Two motor inverters in a tracked carrier have to shed their heat into the vehicle's 6 mm steel floor. Design what goes between them.

With the floor's mounting centre as datum, x lengthwise and y across, the inverters' bases measure 200 x 150 mm and are centred at y = ±85. Each is held by four M6 x 16 screws at the corners of a 184 x 134 mm rectangle, through an 8 mm foot. The floor has four M6 threads at x = ±122, y = ±150. The tunnel's walls stand at y = ±178 with a weld along their feet, and a bulkhead stands at x = 175. Assume 160 W of loss from each inverter. The bay is closed but can be damp, and the machine shakes. 120 machines a year.

Steel spreads heat poorly, and a 6 mm floor drilled for every inverter screw would have eight holes to leak. One aluminium plate solves both: it takes the inverters' threads itself and needs only four screws into the floor.

It is laser-cut from 6061-T6, 270 x 340 mm, with 10 mm corners. That covers both bases and the floor screws, and stays 8 mm from the walls, to clear their welds. The thickness is 10 mm. The inverter screws reach 8 mm into it, more than one diameter of thread, and end 2 mm above the floor.

Heat is no trouble across that thickness: 160 W through a 0.03 m² base, 10 mm thick, at about 167 W/m K, drops only 0.3 K. The joint below is what counts. A welded floor is never quite flat, and if the plate is laid dry, a mean gap of 0.3 mm of air under its 0.092 m² costs the two inverters' 320 W about 40 K. So heat-conducting paste of at least 1 W/m K fills the joint between plate and floor, where the same gap then costs about 1 K, and a thin coat goes under each inverter. Under the plate it is spread thickly enough to squeeze out all round as the four floor screws are tightened. The eight M6 threads and four 6.6 mm clearance holes are the only other work.

The part in FreeCAD (millimetres):

```python
"""Heat plate; it is bedded on the floor in heat-conducting paste."""

import FreeCAD as App
import Part
from FreeCAD import Vector

SIDES = (-1, 1)  # right, left
HEAT_L = 270
HEAT_W = 340
HEAT_T = 10
HEAT_SCREWS = (244, 300)
INVERTER_Y = 85
INVERTER_SCREWS = (184, 134)


def corners(length, width):
    return [(i * length / 2, j * width / 2) for i in SIDES for j in SIDES]


def drilled(shape, diameter, places):
    """Cuts holes right through along z."""
    return shape.cut([Part.makeCylinder(diameter / 2, 2000, Vector(x, y, -1000)) for x, y in places])


INVERTER_PLACES = [(x, s * INVERTER_Y + y) for s in SIDES for x, y in corners(*INVERTER_SCREWS)]

plate = Part.makeBox(HEAT_L, HEAT_W, HEAT_T, Vector(-HEAT_L / 2, -HEAT_W / 2, 0))
plate = plate.makeFillet(10, [e for e in plate.Edges if e.BoundBox.ZLength > HEAT_T / 2])
plate = drilled(plate, 6.6, corners(*HEAT_SCREWS))
plate = drilled(plate, 6, INVERTER_PLACES)  # M6

result = plate
Part.show(result)
```
